Frame for the dark window of a boarding-pass reader on a robot's white ABS face.

The window is a 2 mm thick trapezoid with upright sides, 52 mm apart: the left one is 86 mm high, the right one 120 mm, both centred on the same level. Its corners have 2 mm radii.
- Window and frame sit side by side on the floor of a recess 1 mm deep, which is routed to the frame's outline with 0.15 mm of play.
- The two should finish level, with no step to catch a phone or a cloth.
- The face is flat for only 4.6 mm to the left of the window, where it curves into the doorway; to the right it is flat for 24 mm.
- The frame hides the gap round the window and carries no load.
- It is wiped daily, between 5 and 40 °C.
- 150 a year.

The left side sets the width: 4.6 mm of flat face, less the recess's play, leaves room for a 4 mm border. I keep that width all round, so the frame reads as an even line and is 60 mm wide overall.

Level with the window means the same 2 mm thickness, half of it sunk in the recess and half standing proud. A square outer edge would stand 1 mm above the face, where a phone or a cloth can catch. So this upper outer edge has a 0.8 mm chamfer all round, which leaves an upright step of only 0.2 mm. The opening is 0.2 mm larger than the window on every side, which lets the window drop in and hides the joint. The outer corners have 6 mm radii, concentric with the window's 2 mm ones.

White ABS matches the face in colour, grows with it in heat and bonds to it with solvent cement. As a flat ring it is simply routed from sheet, with a 3 mm cutter to suit the opening's 2 mm corners and a 90° one for the chamfer; a laser would melt and brown the edges of ABS and give off poisonous fumes.

The part in build123d (millimetres):

```python
"""Reader bezel."""

from math import hypot
from build123d import *

READER_W = 52
READER_LEFT_H = 86
READER_RIGHT_H = 120
TRIM, BEZEL, TRIM_R = 2, 4, 2  # windows and their bezels
TRIM_PLAY = 0.2
BEZEL_CHAMFER = 0.8  # leaves an upright step of 0.2 above the face


def inset(corners, by):
    """The outline with each side moved to its left; by is one size, or one for each side."""
    lines = []
    for (x0, y0), (x1, y1), d in zip(corners, corners[1:] + corners[:1], by if isinstance(by, list) else [by] * len(corners)):
        n = hypot(x1 - x0, y1 - y0)
        a, b = (y0 - y1) / n, (x1 - x0) / n
        lines.append((a, b, a * x0 + b * y0 + d))
    return [((c * e - b * f) / (a * e - b * d), (a * f - c * d) / (a * e - b * d)) for (a, b, c), (d, e, f) in zip(lines[-1:] + lines, lines)]


def rounded(corners, radius, z=0):
    """A flat face with rounded corners."""
    with BuildSketch() as sketch:
        Polygon(*corners, align=None)
        if radius:
            fillet(sketch.vertices(), radius)
    face = sketch.sketch.face()
    return Pos(0, 0, z) * (face if face.normal_at().Z > 0 else -face)


READER = [(-READER_W / 2, -READER_LEFT_H / 2), (READER_W / 2, -READER_RIGHT_H / 2), (READER_W / 2, READER_RIGHT_H / 2), (-READER_W / 2, READER_LEFT_H / 2)]


def pad(face, z0, z1, mode=Mode.ADD, on=Plane.XY):
    extrude(on.offset(z0) * face, z1 - z0, dir=on.z_dir, mode=mode)


def pocket(face, z0, z1, on=Plane.XY):
    pad(face, z0, z1, Mode.SUBTRACT, on)


def plate(corners, radius, t, *cuts):
    """A flat piece: its outline, less inner outlines."""
    with BuildPart() as piece:
        pad(rounded(corners, radius), 0, t)
        for cut in cuts:
            pocket(cut, 0, t)
    return piece.part


with BuildPart() as bezel:
    add(plate(inset(READER, -BEZEL), TRIM_R + BEZEL, TRIM, rounded(inset(READER, -TRIM_PLAY), TRIM_R)))
    chamfer(bezel.faces().sort_by(Axis.Z)[-1].outer_wire().edges(), BEZEL_CHAMFER)

result = bezel.part
```
